- Closes a car servo's gear room, mounts it and guides its shaft.
- Datum: z from the servo's bottom, x from its middle.
- Middle case: 40.6 x 20.1 at z 24, with an eight-sided lip 1.8 high, its sides 8.65 from x ±10.15, and a 0.7 mm sealing ring. Four 2 mm thread-forming screws at x ±18.1, y ±7.85 reach z 29.8.
- Car: plate face at z 26.8, opening 41 x 20.5, four 4.6 mm holes at 48.8 x 10.2.
- Shaft, 5.96 mm, at x 10.2: bush 9 x 1.7 from z 33.7, O-ring 6 x 1.2 above; 57 N sideways. Its lug, 2.6 wide, 6.8 radius, top z 33, must stop at ±105° from +x under 0.29 N·m.
- Gear pins, 1.2 mm: x -0.725 to z 34.5; x -9.725 to z 34.7. Gears end at z 33.3, the first with its hub sunk to z 32.7, 3.8 wide.
- Label, 11.1 x 16.4 (along y) x 0.2: glued into the roof at x -9.05.
- Wet; 300,000 a year.

I mould it in PA6 with 30% glass, which holds thread-forming screws and stands the mud. The tool parts at the seam, with a step up to the ears, and needs no slides.

The ears are 2.5 mm thick and span 55.6 mm, which leaves 1.1 mm beyond each hole. The bush presses into an 8.94 mm seat from inside, up to a step below the O-ring, so the shaft's pull only drives it home.

Two bosses take the pin ends in 1.21 mm sockets, with 0.2 mm of end play for the gears. A round tab on the roof leaves 1.3 mm of plastic over the middle pin's socket. Two ribs, 1.7 mm thick, meet the lug at 105° each way. The bore for the bush trims them, so they touch it from 4.6 to 6.8 mm out. At a mean radius of 5.7 mm the push is 0.29 / 0.0057 = 51 N.

The lip has 0.15 mm of room a side, too loose for gear centres. Eight small crush ribs overlap it by 0.02 mm and centre the case over the pins.

CAD program (CadQuery, mm):

```python
"""Top case."""

from math import pi, radians, sqrt, tan
import cadquery as cq

LENGTH, WIDTH, HEIGHT = 40.6, 20.1, 36.0
CORNER_R, EDGE_R, SEAM_BREAK = 0.9, 0.4, 0.1
HIGH_SEAM = 24.0
WALL = 1.2
LEAD_IN = 0.3
SMALL_LEAD_IN = 0.15
DRAFT = 0.6
SLOPE = tan(radians(DRAFT))
EAR_SPAN, EAR_WIDTH, EAR_Z, EAR_T, EAR_R, EAR_ROOT_R = 55.6, 18.2, 26.8, 2.5, 0.8, 0.4
EAR_HOLE, EAR_PITCH_X, EAR_PITCH_Y, EAR_BREAK = 4.6, 48.8, 10.2, 0.2
EAR_SEAM_X, EAR_SEAM_LEAN, EAR_SEAM_STEP = 19.1, 0.2, 0.05
ROOF_Z, ROOF_LOW_Z, ROOF_KNEE_X, ROOF_CHAMFER = 35.3, 32.6, -1.5, 2.2
KNEE_R, RAMP_EDGE_R, BOSS_EDGE_R = 40, 0.7, 0.3
PAD_WIDTH, PAD_R, PAD_EDGE_R, PAD_LEAN, RAMP_FOOT_Z = 18.5, 0.8, 0.25, 4, 32.8
LABEL_PAD_X, RAMP_FOOT_X, OUTPUT_PAD_END_X = (-15.9, -2.0), -19.0, 19.0
TAB_X, TAB_R, CHANNEL = -1.7, 1.8, 1.0
RECESS_X, RECESS_SIZE, RECESS_DEPTH = -9.05, (11.5, 17.0), 0.3
BOSS_FOOT_D, BOSS_TOP_D, BOSS_TOP_Z, BOSS_BLEND = 13.8, 10.6, 37.6, 1.0
MESHES = [(0.3, 9, 50, 0.4, 20), (0.3, 10, 50, 0.4, 20), (0.4, 10, 35, 0.25, 25), (0.475, 12, 34, 0.25, 25)]
CENTRES = [module * (pinion + wheel) / 2 for module, pinion, wheel, *_ in MESHES]
OUT_X = 10.2
MID_X = OUT_X - CENTRES[3]
END_X = MID_X - CENTRES[1]
TRAVEL = 105  # each way, to the stops
END_PLAY = 0.2
GEAR_TOP_Z = 33.3
THIRD_DISH = 0.6
MID_PIN_LENGTH = 14
END_PIN_LENGTH = 10
MID_PIN_Z = 20.5
END_PIN_Z = 24.7
PIN_SOCKET = 1.21
PIN_BOSS_D = 3.2
ROOF_BOSSES = [(MID_X, GEAR_TOP_Z - THIRD_DISH + END_PLAY, MID_PIN_Z + MID_PIN_LENGTH), (END_X, GEAR_TOP_Z + END_PLAY, END_PIN_Z + END_PIN_LENGTH)]
LUG_WIDTH = 2.6
STOP_T = 1.7
STOP_R = 3.6
STOP_Z = 30.8
BUSH_D, BUSH_LENGTH, BUSH_GRIP, COLLAR_D, COLLAR_Z = 9.0, 1.7, 0.06, 11.2, 33.7
RING_SEAT_Z = COLLAR_Z + BUSH_LENGTH
RING_SEAT_D = 7.75
RING_SEAT_H = 1.5
SHAFT_HOLE = 6.3
ROOM_X, ROOM, LIP_OUT, LIP_IN, SEAL_SEAT = 10.15, 8.8, 8.65, 7.85, 9.15
SEAL_SEAT_H = 0.9
CRUSH_R, CRUSH, CRUSH_X, CRUSH_Y = 0.4, 0.02, 12.5, 2.2
ROOF_CORE_WIDTH = 15.8
ROOF_CORE_D = 14.4
SCREW_X = 18.1
SCREW_Y = 7.85
SCREW_HOLE = 2.2
PILOT = 1.7
PILOT_DEPTH = 6.6
CORED_DEPTHS = (7.6, 9.6)
SCREWS = [(i * SCREW_X, j * SCREW_Y) for i in (-1, 1) for j in (-1, 1)]


def up(z, x=0.0):
    return cq.Workplane("XY", origin=(x, 0, z))


def down(z):
    """The plane at z, seen from below: y runs the other way."""
    return cq.Workplane(cq.Plane(origin=(0, 0, z), xDir=(1, 0, 0), normal=(0, 0, -1)))


def rounded(length, width, radius):
    """A rectangle with round corners."""
    return cq.Sketch().rect(length, width).vertices().fillet(radius)


def octagon(side):
    """The room's outline, with all eight sides this far from x = +-ROOM_X; the screws stand outside its cut corners."""
    half = side * tan(pi / 8)
    quarter = [(ROOM_X + side, half), (ROOM_X + half, side)]
    upper = quarter + [(-x, y) for x, y in reversed(quarter)]
    outline = upper + [(x, -y) for x, y in reversed(upper)]
    return cq.Sketch().polygon(outline + outline[:1]).vertices().fillet(side - LIP_IN + 1.0)


def roof_line(inset):
    """The top case seen from the side, inset by a wall for its room."""
    end, fall = LENGTH / 2, (ROOF_Z - ROOF_LOW_Z) / (ROOF_KNEE_X + LENGTH / 2)
    top, knee = ROOF_Z - inset, end - ROOF_CHAMFER - inset * tan(pi / 8)
    points = [(-end - 1, 0), (end + 1, 0), (end + 1, top - (end + 1 - knee)), (knee, top), (ROOF_KNEE_X, top), (-end - 1, ROOF_LOW_Z - fall - inset)]
    side = (
        cq.Sketch()
        .polygon(points + points[:1])
        .vertices(cq.selectors.NearestToPointSelector((ROOF_KNEE_X, top, 0)))
        .fillet(KNEE_R)
    )
    return cq.Workplane("XZ").placeSketch(side)


def ramp_line(inset):
    """The label pad seen from the side, inset by a wall for the room under it."""
    top, foot = HEIGHT - inset - (RECESS_DEPTH if inset else 0), ROOF_LOW_Z - 2
    run = (LABEL_PAD_X[0] - RAMP_FOOT_X) / (HEIGHT - RAMP_FOOT_Z)
    x = lambda z: LABEL_PAD_X[0] - (HEIGHT - z) * run + inset * sqrt(1 + run**2)
    end = LABEL_PAD_X[1] - inset if inset else LENGTH / 2
    return cq.Workplane("XZ").polyline([(x(foot), foot), (end, foot), (end, top), (x(top), top)]).close()


def label_pad():
    """The raised pad over the gears, with its ramp and the round tab over the middle pin."""
    foot = ROOF_LOW_Z - 1
    lean = (HEIGHT - foot) * tan(radians(PAD_LEAN))
    length = LENGTH / 2 + 2
    pad = (
        up(foot, LABEL_PAD_X[1] + lean - length / 2)
        .placeSketch(rounded(length, PAD_WIDTH + 2 * lean, PAD_R + lean))
        .extrude(HEIGHT - foot, taper=PAD_LEAN)
        .intersect(ramp_line(0).extrude(WIDTH, both=True))
        .edges()
        .filter(lambda e: e.BoundingBox().zlen > 1 and e.BoundingBox().xlen > 1)
        .fillet(RAMP_EDGE_R)
        .faces(">Z")
        .edges()
        .fillet(PAD_EDGE_R)
    )
    tab = (
        cq.Sketch()
        .push([(TAB_X, 0)])
        .circle(TAB_R)
        .reset()
        .push([(LABEL_PAD_X[1] - 2 * PAD_EDGE_R - TAB_R, 0)])
        .rect(2 * TAB_R, 4 * TAB_R, mode="s")
        .reset()
    )
    return pad.union(up(ROOF_Z - 0.5).placeSketch(tab).extrude(HEIGHT - ROOF_Z + 0.5))


def output_pad():
    """The raised pad round the shaft, with its conical boss."""
    foot, start = ROOF_Z - ROOF_CHAMFER, LABEL_PAD_X[1] + CHANNEL
    lean = (HEIGHT - foot) * tan(radians(PAD_LEAN))
    boss = cq.Solid.makeCone(BOSS_FOOT_D / 2, BOSS_TOP_D / 2, BOSS_TOP_Z - HEIGHT, cq.Vector(OUT_X, 0, HEIGHT))
    return (
        up(foot, (start + OUTPUT_PAD_END_X) / 2)
        .placeSketch(rounded(OUTPUT_PAD_END_X - start + 2 * lean, PAD_WIDTH + 2 * lean, PAD_R + lean))
        .extrude(HEIGHT - foot, taper=PAD_LEAN)
        .faces(">Z")
        .edges()
        .fillet(PAD_EDGE_R)
        .cut(up(foot, TAB_X).circle(TAB_R + CHANNEL).extrude(HEIGHT - foot))
        .union(cq.Workplane(obj=boss))
        .edges("%CIRCLE")
        .edges(cq.selectors.RadiusNthSelector(-1))
        .fillet(BOSS_BLEND)
        .faces(">Z")
        .edges()
        .fillet(BOSS_EDGE_R)
    )


def ears():
    """One plate through the case; its upper edges are rounded, and the four holes have a lead-in from both sides."""
    return (
        up(EAR_Z)
        .placeSketch(rounded(EAR_SPAN, EAR_WIDTH, EAR_R))
        .extrude(EAR_T)
        .faces(">Z")
        .edges()
        .fillet(EAR_BREAK)
        .faces(">Z")
        .workplane(origin=(0, 0, EAR_Z + EAR_T))
        .rarray(EAR_PITCH_X, EAR_PITCH_Y, 2, 2)
        .hole(EAR_HOLE)
        .edges("%CIRCLE")
        .edges(cq.selectors.RadiusNthSelector(-1))
        .chamfer(EAR_BREAK)
    )


def ear_roots():
    """The blend between the top of each ear and the end wall."""
    wall, top = LENGTH / 2 - (EAR_T + EAR_ROOT_R) * SLOPE, EAR_Z + EAR_T
    foot, middle = wall + EAR_ROOT_R, EAR_ROOT_R * (1 - sqrt(0.5))
    return (
        cq.Workplane("XZ")
        .moveTo(-foot, top)
        .lineTo(foot, top)
        .threePointArc((wall + middle, top + middle), (wall, top + EAR_ROOT_R))
        .lineTo(-wall, top + EAR_ROOT_R)
        .threePointArc((-wall - middle, top + middle), (-foot, top))
        .close()
        .extrude(EAR_WIDTH / 2 - EAR_BREAK, both=True)
    )


def under_ears():
    """All that lies under the ears, beyond their seams."""
    return (
        cq.Workplane("XZ")
        .polyline([(EAR_SEAM_X, HIGH_SEAM), (EAR_SPAN, HIGH_SEAM), (EAR_SPAN, EAR_Z), (EAR_SEAM_X + EAR_SEAM_LEAN, EAR_Z)])
        .close()
        .extrude(WIDTH, both=True)
        .mirror("YZ", union=True)
    )


def ear_steps():
    """The skin by which the drafted band under each ear lies back."""
    band = rounded(LENGTH - 2 * EAR_SEAM_STEP, WIDTH - 2 * EAR_SEAM_STEP, CORNER_R - EAR_SEAM_STEP)
    return under_ears().cut(down(EAR_Z).placeSketch(band).extrude(EAR_Z - HIGH_SEAM, taper=DRAFT))


def seal_seat(seam):
    """The recess above a seam that takes its seal, with a lead-in."""
    lead_in = up(seam).placeSketch(octagon(SEAL_SEAT + SEAM_BREAK)).extrude(2 * SEAM_BREAK, taper=30)
    return up(seam).placeSketch(octagon(SEAL_SEAT)).extrude(SEAL_SEAT_H).union(lead_in)


def gear_room():
    """The hollow of the top case: a wall under the roof, and cored further up under both pads."""
    under_roof = (
        roof_line(WALL)
        .extrude(WIDTH, both=True)
        .union(ramp_line(WALL).extrude(ROOF_CORE_WIDTH / 2, both=True))
        .union(up(HEIGHT - 2 * WALL, OUT_X).circle(ROOF_CORE_D / 2).extrude(WALL))
    )
    room = up(HIGH_SEAM).placeSketch(octagon(ROOM)).extrude(HEIGHT - HIGH_SEAM, taper=DRAFT)
    side, rise = LIP_OUT - CRUSH + CRUSH_R, HEIGHT - HIGH_SEAM - SEAL_SEAT_H
    rib = cq.Solid.makeCone(CRUSH_R, CRUSH_R + rise * SLOPE, rise)
    for x, y in ((CRUSH_X, side), (ROOM_X + side, CRUSH_Y)):
        room = room.cut(up(HIGH_SEAM + SEAL_SEAT_H).rarray(2 * x, 2 * y, 2, 2).eachpoint(lambda loc: rib.moved(loc), True))
    return room.intersect(under_roof).union(seal_seat(HIGH_SEAM))


def on_roof_edge(e):
    """Whether an edge runs round the roof, not across it."""
    box = e.BoundingBox()
    return box.zmin > ROOF_LOW_Z - 0.1 and (box.ylen < WIDTH / 2 or abs(e.Center().x) > LENGTH / 2 - 0.5)


under_roof, seat_r = HEIGHT - WALL + 0.2, (BUSH_D - BUSH_GRIP) / 2

# Shell, with a straight band under the ears
outline = rounded(LENGTH, WIDTH, CORNER_R)
case = (
    up(HIGH_SEAM)
    .placeSketch(outline)
    .extrude(EAR_Z - HIGH_SEAM)
    .union(up(EAR_Z).placeSketch(outline).extrude(HEIGHT - EAR_Z, taper=DRAFT))
    .intersect(roof_line(0).extrude(WIDTH, both=True))
    .edges()
    .filter(on_roof_edge)
    .fillet(EDGE_R)
    .faces("<Z")
    .edges()
    .chamfer(SEAM_BREAK)
    .cut(ear_steps())
    .union(label_pad())
    .union(output_pad())
    .cut(up(HEIGHT - RECESS_DEPTH, RECESS_X).rect(*RECESS_SIZE).extrude(RECESS_DEPTH))
    .union(ears())
    .union(ear_roots())
    .cut(gear_room())
)

# Bush collar, pin bosses and the two stop ribs
case = case.union(up(COLLAR_Z, OUT_X).circle(COLLAR_D / 2).extrude(under_roof - COLLAR_Z))
for x, thrust, _ in ROOF_BOSSES:
    case = case.union(up(thrust, x).circle(PIN_BOSS_D / 2).extrude(under_roof - thrust))
for side in (-1, 1):
    stop = (
        cq.Workplane("XY")
        .box(ROOM, STOP_T, under_roof - STOP_Z, centered=(False, True, False))
        .translate((STOP_R, side * (LUG_WIDTH + STOP_T) / 2, 0))
        .rotate((0, 0, 0), (0, 0, 1), side * TRAVEL)
        .translate((OUT_X, 0, STOP_Z))
        .intersect(up(STOP_Z).placeSketch(octagon(ROOM + 0.1)).extrude(under_roof - STOP_Z))
    )
    case = case.union(stop)

# Seats of the bush and the O-ring, and the shaft's hole
bore = (
    cq.Workplane("XZ", origin=(OUT_X, 0, 0))
    .polyline([
        (0, STOP_Z),
        (seat_r + LEAD_IN, STOP_Z),
        (seat_r + LEAD_IN, COLLAR_Z),
        (seat_r, COLLAR_Z + LEAD_IN),
        (seat_r, RING_SEAT_Z),
        (RING_SEAT_D / 2 + SMALL_LEAD_IN, RING_SEAT_Z),
        (RING_SEAT_D / 2, RING_SEAT_Z + SMALL_LEAD_IN),
        (RING_SEAT_D / 2, RING_SEAT_Z + RING_SEAT_H),
        (SHAFT_HOLE / 2, RING_SEAT_Z + RING_SEAT_H),
        (SHAFT_HOLE / 2, BOSS_TOP_Z),
        (0, BOSS_TOP_Z),
    ])
    .close()
    .revolve(360, (0, 0, 0), (0, 1, 0))
)
case = case.cut(bore)

# Round sockets of both pins, and the screws' pilot holes, cored on to the roof
for x, thrust, pin_end in ROOF_BOSSES:
    case = (
        case.copyWorkplane(down(thrust))
        .pushPoints([(x, 0)])
        .cskHole(PIN_SOCKET, PIN_SOCKET + 2 * LEAD_IN, 90, pin_end + END_PLAY - thrust)
    )
case = case.copyWorkplane(down(HIGH_SEAM)).pushPoints(SCREWS).cskHole(PILOT, SCREW_HOLE, 90, PILOT_DEPTH)
for x, y in SCREWS:
    core = cq.Solid.makeCone(PILOT / 2, PILOT / 2 - SMALL_LEAD_IN, CORED_DEPTHS[x > 0] - PILOT_DEPTH, cq.Vector(x, y, HIGH_SEAM + PILOT_DEPTH))
    case = case.cut(cq.Workplane(obj=core))

result = case
```
